A cycloid disc turns the orbit of three cranks into slow rotation: one crank turn must move it by one pin against a ring of forty 10 mm pins on a 208 mm circle. It shares a 30 mm wide space with a second disc. The cranks stand at 53 mm radius, 120° apart, with a throw of 2 mm, and drive it through needle cages, 38 x 50 x 14, whose rollers run directly on the disc. Midway between the cranks pass three pillars of the carrier, which holds the cranks and turns with the disc. They are bounded by 14 mm arcs about points at 49 mm radius and at 68 mm radius, 9° either side, and their round roots stand out a further 0.5 mm at the disc's outer face, the one away from the second disc; a 26 mm shaft passes through the centre. The disc carries 3,920 Nm in shock, runs in grease, and its play counts directly in a joint allowed 1 arcmin. The yearly need is 3,000.

One pin per turn means one lobe fewer than pins: 39. With the 2 mm throw the lobes run between about 97 and 101 mm radius.

Rollers and pins press on the disc itself, so it is 16MnCr5, forged, milled, carburised and ground. The lobes are form-ground last, from the crank bores, because an error between the two becomes play. The form is relieved by 0.02 mm and filled again by 0.008. Tips and hollows so keep 0.012 mm against a 10 mm pin, while the flanks run closer.

At 14.8 mm the disc has 0.1 mm of room on each side. The windows stand 3 mm off the pillars, which leaves 1 mm in the orbit and 0.5 mm at the roots, and the 36 mm centre hole leaves 3 mm round the shaft. The narrowest web, between a window and a crank bore, is about 9 mm. Six 6.6 mm holes hold the disc for cutting and later pass grease. A chamfer on one side of each crank bore leads the rollers in.

The part in CadQuery (millimetres):

```python
"""Front disc."""

from math import cos, radians, sin
import cadquery as cq

CRANKS, CRANK_R = 3, 53
PINS = 40
PIN_D = 10
PIN_R = 104
LOBES, THROW, LOBE_RELIEF, LOBE_FILL = PINS - 1, 2, 0.02, 0.008
MESH_W = 30
DISC_PLAY = 0.1
DISC_W = MESH_W / 2 - 2 * DISC_PLAY
DISC_HOLE_D, WINDOW_PLAY = 36, THROW + 1
CLAMP_D, CLAMP_R, CLAMP_ANGLE = 6.6, 82, 25  # a disc is held by these holes for cutting; in use they pass grease
CAGE_D = 50
SCREW_R = 68
SCREW_ANGLE = 9
PILLAR_R, PILLAR_WALL = 49, 14
CHAMFER = 0.5


def polar(r, angle):
    return r * cos(radians(angle)), r * sin(radians(angle))


CRANK_ANGLES = [k * 360 / CRANKS for k in range(CRANKS)]
PILLAR_ANGLES = [a + 180 / CRANKS for a in CRANK_ANGLES]
CRANK_AT = [polar(CRANK_R, a) for a in CRANK_ANGLES]
CLAMP_AT = [polar(CLAMP_R, a + side * CLAMP_ANGLE) for a in CRANK_ANGLES for side in (-1, 1)]


def lobe_point(t, away=0):
    """The lobe form at t degrees: an epitrochoid on the relieved pin circle, less the pin's radius, plus the fill."""
    pin, swing = cq.Vector(polar(PIN_R - LOBE_RELIEF, t)), cq.Vector(polar(THROW, PINS * t))
    return pin - swing - (pin - swing * PINS).normalized() * (PIN_D / 2 - LOBE_FILL - away)


def pillar_corners(angle):
    return [polar(PILLAR_R, angle), polar(SCREW_R, angle - SCREW_ANGLE), polar(SCREW_R, angle + SCREW_ANGLE)]


def pillar(angle, height, grown=0):
    return (
        cq.Workplane("XY")
        .polyline(pillar_corners(angle))
        .close()
        .offset2D(PILLAR_WALL + grown)
        .extrude(height)
    )


pitch, steps = 360 / LOBES, 60
start = lobe_point(0.5 * pitch)
outline = cq.Workplane("XY").moveTo(start.x, start.y)
for lobe in range(LOBES):
    outline = outline.spline(
        [lobe_point((lobe + 0.5 + k / steps) * pitch) for k in range(1, steps + 1)],
        includeCurrent=True,
    )

disc = (
    outline.close()
    .moveTo(0, 0)
    .circle(DISC_HOLE_D / 2)
    .pushPoints(CRANK_AT)
    .circle(CAGE_D / 2)
    .pushPoints(CLAMP_AT)
    .circle(CLAMP_D / 2)
    .extrude(DISC_W)
)
for angle in PILLAR_ANGLES:
    disc = disc.cut(pillar(angle, DISC_W, WINDOW_PLAY))

# leads the rollers in
disc = disc.faces(">Z").edges("%CIRCLE").edges(cq.selectors.RadiusNthSelector(-1)).chamfer(CHAMFER)

result = disc
```
